An electric push rod works the outlet valve of an ice cream freezer, and this part holds the rod's upper end. Datum is the centre of that end's cross hole, on the valve's axis. The hole is 6.1 mm, runs left to right, and crosses a slot 3 mm wide that is open at the top, front and back; the slot's floor is 12 mm below the datum. The freezer's flat front plate stands 41 mm behind the datum. Two M5 studs stick out of it by 12 mm, 32 mm to the right, one level with the datum and one 60 mm higher. The push rod pushes and pulls with 300 N, vertically. Its body hangs below the slot and must stay free. The place is cold, damp and wiped with cleaners. Yearly need: 200.

The slot asks for a 3 mm blade, so the whole part is one piece of 3 mm stainless with a single bend. The blade stands on edge, in the plane of the force. At 80 mm high its modulus is 3 x 80² / 6 = 3,200 mm³, and 300 N at 38 mm gives only 3.6 MPa.

The foot runs 44 mm to the right of the axis and takes both studs in 5.5 mm holes. It is the weaker part, because the force twists it between blade and studs: 300 N x 39.5 mm on a strip of 80 x 3 gives about 50 MPa, even without help from the plate behind. 304 carries that.

The blade reaches 10 mm below the datum, so it stays 2 mm off the slot's floor, and 10 mm ahead of it to surround the 6.2 mm hole. Tumbling takes the edges off for the cleaner's hands.

CAD program (OpenSCAD, mm):

```openscad
// Valve bracket.

$fn = 96;

CLEAR_5 = 5.5;
HEAVY_GAUGE = 3;
MOUTH_T = 8;
VALVE_Y = -33;
VALVE_SCREWS = [[32, 0], [32, 60]];

RIGHT = [0, 90, 0];
FRONT = [90, 0, 0];
eps = 0.01;

function arc(centre, radius, from, to) =
    let (steps = $fn / 4)
    [for (i = [0 : steps])
        let (a = from + (to - from) * i / steps)
        centre + radius * [cos(a), sin(a)]];

module holes(diameter, starts, way, depth = 8) {
    for (p = starts)
        translate(p)
            rotate(way)
                translate([0, 0, -eps])
                    cylinder(d = diameter, h = depth + eps);
}

// Sheet with one square bend: its outer faces meet at corner, and it runs up along z.
module fold(corner, right, front, thickness, length) {
    centre = corner + 2 * thickness * [1, -1];
    linear_extrude(length)
        polygon(concat(
            [[right, corner.y]],
            arc(centre, 2 * thickness, 90, 180),
            [[corner.x, front], [corner.x + thickness, front]],
            arc(centre, thickness, 180, 90),
            [[right, corner.y - thickness]]
        ));
}

difference() {
    translate([0, 0, -10])
        fold([-1.5, MOUTH_T - VALVE_Y], 44, -10, HEAVY_GAUGE, 80);
    holes(6.2, [[-1.5, 0, 0]], RIGHT);
    holes(CLEAR_5, [for (s = VALVE_SCREWS) [s[0], MOUTH_T - VALVE_Y, s[1]]], FRONT);
}
```
